Each of a spray drone's four landing legs, a 20 mm tube standing upright at its top end, needs a socket under the frame's 2 mm floor sheet. Taking the leg's axis at the underside of the floor as datum, the floor has M4 holes at (-17, 5), (17, 5), (-12, -18) and (12, -18) mm, one of them for a long bolt that comes down through a frame rail, and the leg has a 4.2 mm cross hole 19 mm down, parallel to the first axis. In a one-sided landing the ground pushes up with as much as 234 N at 115 mm from the leg's axis; wet grass and pesticide reach the part, and the yearly need is 2,000.

The landing load reaches the socket as 234 N x 115 mm = 27 N m of bending, so the leg needs a long grip and the flange a wide foot. Both come in one piece of 6061-T6, milled from bar in two set-ups, with the cross hole drilled in a jig and the whole anodised.

The flange is 7 mm thick, which gives each M4 screw more than eight turns of thread. No nuts are needed underneath, where a spanner would meet the leg. Its outline narrows toward the closer screw pair.

The sleeve is 25 mm across and reaches 30 mm down the leg. Its bore is 20.25 mm, so a powder-coated tube still slides in, and the wall is 2.4 mm. An M4 bolt through the cross hole keeps the leg from dropping out or turning, while the bore takes the bending.

The model, in FreeCAD:

```python
"""Leg socket."""

import math
import FreeCAD as App
import Part
from FreeCAD import Vector

UP, DOWN = Vector(0, 0, 1), Vector(0, 0, -1)
SKID_D = 20
SOCKET_FLANGE, SOCKET_D, SOCKET_H, SOCKET_BOLT = 7, 25, 30, 19
SOCKET_SCREWS = [(-17, 5), (17, 5), (-12, -18), (12, -18)]


def outline(corners, inset=0.0):
    """The face inside corners (x, y, radius), drawn in by inset."""
    points = [Vector(x, y, 0) for x, y, _ in corners]
    if sum(a.cross(b).z for a, b in zip(points, points[1:] + points[:1])) < 0:
        return outline(corners[::-1], inset)
    arcs = []
    for k, (point, corner) in enumerate(zip(points, corners)):
        a = (point - points[k - 1]).normalize()
        b = (points[(k + 1) % len(points)] - point).normalize()
        turn = math.atan2(a.cross(b).z, a.dot(b))
        point = point + UP.cross(a + b).normalize() * (inset / math.cos(turn / 2))
        radius = max(corner[2] - (inset if turn > 0 else -inset), 0.5) if corner[2] else 0
        run = radius * math.tan(abs(turn) / 2)
        if radius:
            middle = point + (b - a).normalize() * (math.hypot(radius, run) - radius)
            arcs.append((point - a * run, middle, point + b * run))
        else:
            arcs.append((point,))
    edges = []
    for before, arc in zip(arcs[-1:] + arcs, arcs):
        edges.append(Part.LineSegment(before[-1], arc[0]).toShape())
        if len(arc) == 3:
            edges.append(Part.Arc(*arc).toShape())
    return Part.Face(Part.Wire(edges))


def across(at, normal, d, size=4):
    """A bolt hole right through a tube of diameter d."""
    return Part.makeCylinder((size + 0.2) / 2, d + 3, at + normal * (d / 2 + 0.5), normal * -1)


SOCKET_PLAN = [(-23, 12.5, 5), (-23, -4, 5), (-17, -24, 5), (17, -24, 5), (23, -4, 5), (23, 12.5, 5)]
SOCKET_BORE = SKID_D + 0.25
SOCKET_BORES = [across(Vector(0, 0, -SOCKET_BOLT), Vector(1, 0, 0), SOCKET_D)]
SOCKET_TAPS = [Part.makeCylinder(4 / 2, SOCKET_FLANGE, Vector(x, y, 0), DOWN) for x, y in SOCKET_SCREWS]

socket = outline(SOCKET_PLAN, -0.5).extrude(DOWN * SOCKET_FLANGE)
socket = socket.fuse(Part.makeCylinder(SOCKET_D / 2, SOCKET_H, Vector(0, 0, 0), DOWN)).removeSplitter()
socket = socket.cut(Part.makeCylinder(SOCKET_BORE / 2, SOCKET_H + 2, Vector(0, 0, 1), DOWN))
for bore in SOCKET_BORES + SOCKET_TAPS:
    socket = socket.cut(bore)

result = socket.removeSplitter()
Part.show(result)
```
